Between the little and ring fingers of a fingerless glove, the back and palm panels leave a gap 4 mm wide. Something must close it and form the facing sides of both stalls.

Measure from the centre of the gap's rounded end. The little finger's mouth is 21 mm ahead and the ring finger's 36 mm. The panels are 1 mm thick and their edges lie 16 to 21 mm apart, back to palm, closest at the ring finger's mouth. Both mouths get a 3 mm hem afterwards.

The part touches damp skin on the web of the hand and stretches each time the fingers spread. The end of the gap takes the pull when they do. It has to be sewn to both panels with ordinary seams. We need 20 a year.

The web of the hand wants something thin and elastic, so I take 0.5 mm stretch fabric. One strip folded round the end of the gap makes both finger sides. Two separate walls would put a seam exactly where the fingers pull apart.

The strip is cut flat by laser. Its two legs have different lengths, to suit the two mouths. Sewing needs an allowance, so 3 mm flaps turn in under back and palm: one along each finger and one at the end of the gap, six in all. The flaps stop short of the hems to keep the mouths thin.

At the end of the gap the flaps are clipped apart at the corners, or they would bunch when folded. The end flap is 1 mm wider at each side, which gives a bar tack something to catch where the load is highest.

CAD program (CadQuery, mm):

```python
"""Ring gusset. The origin is the whole glove's, just above the back of the hand: the fingers point to -y and the palm lies toward -z.
The centre of the gap's rounded end is at (-30.5, -56) on the plane PATTERN, which slopes down 15 degrees toward the fingertips."""

import math
import cadquery as cq

HAND = [
    (-108, -58, 69, 6, (-47, -41, -68), (-14, -26, -51), (16, -25, -50), (53, -27, -50)),
    (-90, -56, 62, 6, (-45, -33, -60), (-16, -19, -46), (13, -18, -44), (47, -20, -45)),
    (-74, -54, 57, 6, (-43, -26, -53), (-18, -13, -42), (11, -11, -40), (42, -14, -41)),
    (-58, -52, 51, 5, (-42, -20, -47), (-20, -8, -38), (9, -6, -36), (36, -9, -37)),
    (-42, -50, 47, 2, (-38, -15, -41), (-19, -5, -33), (6, -3, -32), (31, -5, -34)),
    (-22, -49, 44, 0, (-35, -6, -39), (-19, -4, -36), (3, -4, -36), (26, -4, -38)),
    (0, -50, 45, 0, (-35, -6, -41), (-19, -4, -43), (1, -4, -46), (24, -4, -53)),
    (22, -47, 41, 0, (-32, -7, -43), (-19, -4, -45), (0, -4, -48), (20, -4, -52)),
    (42, -42, 29, 0, (-26, -5, -41), (-15, -1, -45), (-4, 0, -46), (12, -3, -43)),
    (54, -42, 24, 0, (-28, -2, -38), (-17, 2, -42), (-7, 3, -43), (8, 0, -40)),
    (70, -46, 20, 0, (-32, 1, -35), (-21, 5, -39), (-11, 6, -40), (4, 3, -37)),
    (86, -50, 16, 0, (-36, 4, -32), (-25, 8, -36), (-15, 9, -37), (0, 6, -34)),
]
FULLNESS = 2.4  # of the hand's edges; 2 is an ellipse
PALM_GROOVE = 0.8  # of the groove on the back
LYCRA = 0.5  # thickness of the stretch fabric
HEM_WIDTH = 3
DROOP = 15
PATTERN = cq.Plane.XY().rotated((DROOP, 0, 0))
FAR = 100  # past the glove
CROTCHES = [((-30.5, -56), 0), ((-5, -64), 6), ((21.5, -57), 16)]  # place and heading of the gaps between the stalls
GAP = 4
GUSSET_LAP, GUSSET_FOLD = 3, 0.5  # the allowances that are turned in under back and palm, along both stalls and at the crotch
GUSSET_CLIP, GUSSET_EAR = 0.1, 1  # they are clipped so far from the crotch's corners, and the crotch's own widens so much to each side
MOUTHS = [((-43, -75), -10), ((-16, -92), 0), ((13, -89), 3), ((44, -82), 17)]


def through(xs, ys, x):
    """The value at x of a curve through the points that never overshoots them, and runs on straight at its ends."""
    rates = [(b - a) / (q - p) for p, q, a, b in zip(xs, xs[1:], ys, ys[1:])]
    slopes = [rates[0], *(2 * p * q / (p + q) if p * q > 0 else 0 for p, q in zip(rates, rates[1:])), rates[-1]]
    if not xs[0] < x < xs[-1]:
        end = 0 if x <= xs[0] else -1
        return ys[end] + slopes[end] * (x - xs[end])
    k = max(i for i, p in enumerate(xs) if p <= x)
    step = xs[k + 1] - xs[k]
    t = (x - xs[k]) / step
    return (1 + 2 * t) * (1 - t) ** 2 * ys[k] + t * (1 - t) ** 2 * step * slopes[k] + t * t * (3 - 2 * t) * ys[k + 1] + t * t * (t - 1) * step * slopes[k + 1]


def hand_row(y):
    columns = zip(*[(*row[1:4], *row[4], *row[5], *row[6], *row[7]) for row in HAND])
    left, right, groove, *digits = (through([row[0] for row in HAND], column, y) for column in columns)
    return left, right, groove, digits[0::3], digits[1::3], digits[2::3]


def skin(x, y, side=1):
    """The point of the hand's back (side 1) or palm (side -1) at x, y."""
    left, right, groove, xs, backs, palms = hand_row(y)
    back, palm = through(xs, backs, x), through(xs, palms, x)
    out = min(max((xs[0] - x) / (xs[0] - left), (x - xs[-1]) / (right - xs[-1]), 0), 1)
    dip = sum(math.sin(math.pi * (x - a) / (b - a)) ** 2 for a, b in zip(xs, xs[1:]) if a < x < b)
    half = (back - palm) / 2 * (1 - out**FULLNESS) ** (1 / FULLNESS) - groove * dip * (0.4 + 0.6 * dip) * (1 if side > 0 else PALM_GROOVE)
    return cq.Vector(x, y, (back + palm) / 2 + side * half)


def outward(x, y, side=1):
    return (skin(x + 0.5, y, side) - skin(x - 0.5, y, side)).cross(skin(x, y + 0.5, side) - skin(x, y - 0.5, side)).normalized() * side


def over(x, y, height, side=1):
    return skin(x, y, side) + outward(x, y, side) * height


def under_pattern(at, height, side=1):
    """The point, so high over the skin, that a point of the pattern falls on."""
    place = cq.Vector(at.x, at.y, 0)
    for _ in range(12):
        place = place + (at - PATTERN.toLocalCoords(over(place.x, place.y, height, side))) * 0.8
    return over(place.x, place.y, height, side)


def ahead(heading):
    return cq.Vector(math.sin(math.radians(heading)), -math.cos(math.radians(heading)), 0)


def gusset_leg(k, side, half=GAP / 2):
    """From the centre of gap k's end to the mouth, half a width to its left (side -1) or right."""
    (at, heading), (mouth, way) = CROTCHES[k], MOUTHS[k + (side > 0)]
    return (cq.Vector(*mouth) - cq.Vector(*at) - ahead(heading + 90) * (side * half)).dot(ahead(way)) / ahead(heading).dot(ahead(way))


def gusset_frame(k):
    """On the pattern's plane, at the centre of gap k's end: x across the gap, and y toward the wrist."""
    at, heading = CROTCHES[k]
    return cq.Plane(PATTERN.toWorldCoords(at), PATTERN.toWorldCoords(ahead(heading + 90)), PATTERN.zDir)


def gusset_folds(k, up):
    """Where the allowances of gusset k start to turn in under the back (up 1) or palm, left, right and at the crotch: the start, the ways along the fold, away from the gap and up the wall, the length and the angle."""
    frame, bend = gusset_frame(k), GUSSET_FOLD + LYCRA
    flat_half, middle, right = GAP / 2 - bend - GUSSET_CLIP, GAP / 2 + GUSSET_FOLD + GUSSET_LAP / 2, frame.xDir
    legs = {side: gusset_leg(k, side) - HEM_WIDTH - LYCRA for side in (-1, 1)}

    def cloth(x, y):
        return under_pattern(PATTERN.toLocalCoords(frame.toWorldCoords((x, y, 0))), 0, up)

    along = sum((cloth(side * middle, -leg) - cloth(side * middle, 0) for side, leg in legs.items()), cq.Vector())
    along = (along - right * along.dot(right)).normalized()
    rise, folds = right.cross(along) * -up, []
    for side, leg in legs.items():
        across = cloth(side * (middle + GUSSET_LAP / 2), -leg / 2) - cloth(side * (middle - GUSSET_LAP / 2), -leg / 2)
        slope = math.atan2(across.dot(rise), across.dot(right) * side)
        height = sum(cloth(side * middle, -leg * share).dot(rise) for share in (0.1, 0.5, 0.9)) / 3 - (bend + GUSSET_LAP / 2 * math.sin(slope)) / math.cos(slope)
        foot = frame.toWorldCoords((side * (GAP - LYCRA) / 2, flat_half, 0))
        start = foot + frame.zDir * ((height - foot.dot(rise)) / frame.zDir.dot(rise))
        folds.append((start, along, right * side, rise, (leg + flat_half) / -along.dot(frame.yDir), round(90 - math.degrees(slope))))
    left, other = (start + along * (((GAP - LYCRA) / 2 - flat_half) / along.dot(frame.yDir)) for start, *_ in folds)
    centre, along = (left + other) * 0.5, (other - left).normalized()
    rise, half = along.cross(frame.yDir) * up, flat_half / along.dot(right)
    height = (cloth(0, middle) - centre).dot(rise)
    slope = math.atan2(height, GUSSET_LAP / 2) - math.asin(bend / math.hypot(height, GUSSET_LAP / 2))
    return [*folds, (centre - along * half, along, frame.yDir, rise, 2 * half, round(90 - math.degrees(slope)))]


def gusset_edge(k, up):
    """The plane of the upper or lower edge of a gusset's wall."""
    (left, along, _, rise, _, _), (right, *_), _ = gusset_folds(k, up)
    normal = along.cross(right - left)
    return cq.Plane(left, along, normal * math.copysign(1, normal.dot(rise)))


def gusset_lap(along, rise, length, angle, ear):
    """The corners of an allowance beyond its fold. The one at the crotch has ears, and stands upright in the blank between its neighbours."""
    lean = along.dot(PATTERN.zDir) / rise.dot(PATTERN.zDir) if ear else 0
    bend, wide = math.radians(angle) * (GUSSET_FOLD + LYCRA / 2), ear * math.hypot(1, lean)
    return [(x + lean * (bend + y), y) for x, y in ((-wide, 0), (-wide, GUSSET_LAP), (length + wide, GUSSET_LAP), (length + wide, 0))]


def on_fold(radius, angle):
    """The point of a fold's section at that radius, so many degrees into the turn."""
    turn = math.radians(angle)
    return GUSSET_FOLD + LYCRA / 2 - radius * math.cos(turn), radius * math.sin(turn)


k = 0
outer, inner = GAP / 2, GAP / 2 - LYCRA
bend = GUSSET_FOLD + LYCRA

# the wall, around the crotch and along both stalls to their mouths
strip = (
    cq.Workplane(gusset_frame(k))
    .moveTo(-outer, -gusset_leg(k, -1, outer))
    .lineTo(-outer, outer - bend)
    .tangentArcPoint((bend, bend))
    .lineTo(outer - bend, outer)
    .tangentArcPoint((bend, -bend))
    .lineTo(outer, -gusset_leg(k, 1, outer))
    .lineTo(inner, -gusset_leg(k, 1, inner))
    .lineTo(inner, inner - GUSSET_FOLD)
    .tangentArcPoint((-GUSSET_FOLD, GUSSET_FOLD))
    .lineTo(GUSSET_FOLD - inner, inner)
    .tangentArcPoint((-GUSSET_FOLD, -GUSSET_FOLD))
    .lineTo(-inner, -gusset_leg(k, -1, inner))
    .close()
    .extrude(FAR, both=True)
)
for up in (1, -1):
    strip = strip.cut(cq.Workplane(gusset_edge(k, up)).rect(4 * FAR, 4 * FAR).extrude(2 * FAR))

# the allowances, each a fold and the flat lap beyond it
for up in (1, -1):
    for (start, along, out, rise, length, angle), ear in zip(gusset_folds(k, up), (0, 0, GUSSET_EAR)):
        section = cq.Plane(start, out, out.cross(rise))
        fold = (
            cq.Workplane(section)
            .moveTo(*on_fold(bend, 0))
            .threePointArc(on_fold(bend, angle / 2), on_fold(bend, angle))
            .lineTo(*on_fold(GUSSET_FOLD, angle))
            .threePointArc(on_fold(GUSSET_FOLD, angle / 2), on_fold(GUSSET_FOLD, 0))
            .close()
            .extrude(length * along.dot(section.zDir))
        )
        onward = out * math.sin(math.radians(angle)) + rise * math.cos(math.radians(angle))
        end = section.toWorldCoords(on_fold(GUSSET_FOLD + LYCRA / 2, angle))
        lap = (
            cq.Workplane(cq.Plane(end, along, along.cross(onward)))
            .polyline(gusset_lap(along, rise, length, angle, ear))
            .close()
            .extrude(LYCRA / 2, both=True)
        )
        strip = strip.union(fold).union(lap)

result = strip
```
